- One of the two side plates of a sprung drive-wheel arm in a waiter robot. The plates stand 34 mm apart, with the wheel between them.
- Datum: axle centre and the face towards the wheel.
- Axle: one sealed 6001 bearing (12 x 28 x 8 mm) per plate, entered from the wheel side. Its inner ring is pressed on the axle.
- Pivot: 10 mm pin, 90 mm ahead and level with the axle. It enters each plate by 3 mm and takes an M5 screw in its end.
- Spring block: 85 mm behind the axle, held by two M5 screws 24 mm apart in line with the axle.
- Gearmotor bracket, on the inner plate only: 2 mm feet, four M5 screws 73 mm ahead and 43 mm behind the axle, 12 mm above and below it.
- Load: 300 N at the wheel, shared by two plates; 4.2 N m motor reaction.
- 600 a year, for inner and outer places, left and right.

The bearing sets the thickness. An 8 mm ring needs a seat and a shoulder behind it, so I take 10 mm plate: a 28.02 mm seat 8.1 mm deep, then a 24 mm hole that leaves a lip for the outer ring. That ring slides in and is held with retaining compound, because the inner one is already pressed.

Strength is no issue. Half of 300 N between pivot and spring block gives 6.6 N m at the axle, and the 40 mm high section, less the seat, sees about 4 MPa. Aluminium 6061 is ample and keeps the arm light.

The outline is laser-cut, 208 mm long and tapered to both ends. All seats and holes are machined in one set-up, so bearing and pivot stay parallel. The plate is symmetrical about the axle line and always carries the four M5 threads for the bracket, so one part serves all four places.

The model, in FreeCAD:

```python
"""Swing cheek. One side of a swing arm; its top, at z = 10, faces the wheel and is the datum face.
The origin is on the axle's centre line in the opposite face, and x points back, from pivot to spring block."""

import FreeCAD as App
import Part
from FreeCAD import Vector

CHEEK_T = 10
CHEEK_H = 40
BEARING_W = 8
BEARING_SEAT = 28.02
BEARING_RELIEF = 24
BEARING_FLOAT = 0.1
PIVOT_X = -90
PIN_D = 10
PIN_SEAT = 3
SPRING_X = 85
SPRING_BOLTS = 24
GEARHEAD_X = -15
HAT_FOOT = 66
HAT_BOLTS = (116, 24)
LEAD_IN = 0.4  # chamfer of the bearing's and the pin's seats
CLEAR = {3: 3.4, 4: 4.5, 5: 5.5, 6: 6.6}  # ISO 273 clearance holes
SIDES = (-1, 1)


def grid(x, y, at=(0, 0)):
    """The corners of a rectangle."""
    return [(at[0] + i * x / 2, at[1] + j * y / 2) for i in (-1, 1) for j in (-1, 1)]


def pair(pitch, at=(0, 0)):
    """Two places in a row along x."""
    return [(at[0] + side * pitch / 2, at[1]) for side in SIDES]


BRACKET_BOLTS = grid(*HAT_BOLTS, (GEARHEAD_X, 0))


def cheek_outline():
    half = [(PIVOT_X - 12, 11), (GEARHEAD_X - HAT_FOOT, CHEEK_H / 2), (GEARHEAD_X + HAT_FOOT, CHEEK_H / 2), (SPRING_X + SPRING_BOLTS / 2 + 9, 9)]
    points = [Vector(x, -y, 0) for x, y in half] + [Vector(x, y, 0) for x, y in half[::-1]]
    return Part.Face(Part.makePolygon(points + points[:1]))


def bore(radius, x=0, y=0, depth=CHEEK_T):
    """A cutter that goes down from the top."""
    return Part.makeCylinder(radius, depth, Vector(x, y, CHEEK_T - depth))


cheek = cheek_outline().extrude(Vector(0, 0, CHEEK_T))
cheek = cheek.makeFillet(6, [e for e in cheek.Edges if e.BoundBox.ZLength > CHEEK_T / 2])

cheek = cheek.cut(bore(BEARING_RELIEF / 2))
cheek = cheek.cut(bore(BEARING_SEAT / 2, depth=BEARING_W + BEARING_FLOAT))
cheek = cheek.cut(bore(CLEAR[5] / 2, PIVOT_X))
cheek = cheek.cut(bore(PIN_D / 2, PIVOT_X, depth=PIN_SEAT))
seat_rims = [e for e in cheek.Edges if e.isClosed() and e.CenterOfMass.z > CHEEK_T - 0.01]
cheek = cheek.makeChamfer(LEAD_IN, seat_rims)

for x, y in pair(SPRING_BOLTS, (SPRING_X, 0)):
    cheek = cheek.cut(bore(CLEAR[5] / 2, x, y))
for x, y in BRACKET_BOLTS:
    cheek = cheek.cut(bore(2.5, x, y))

result = cheek
Part.show(result)
```
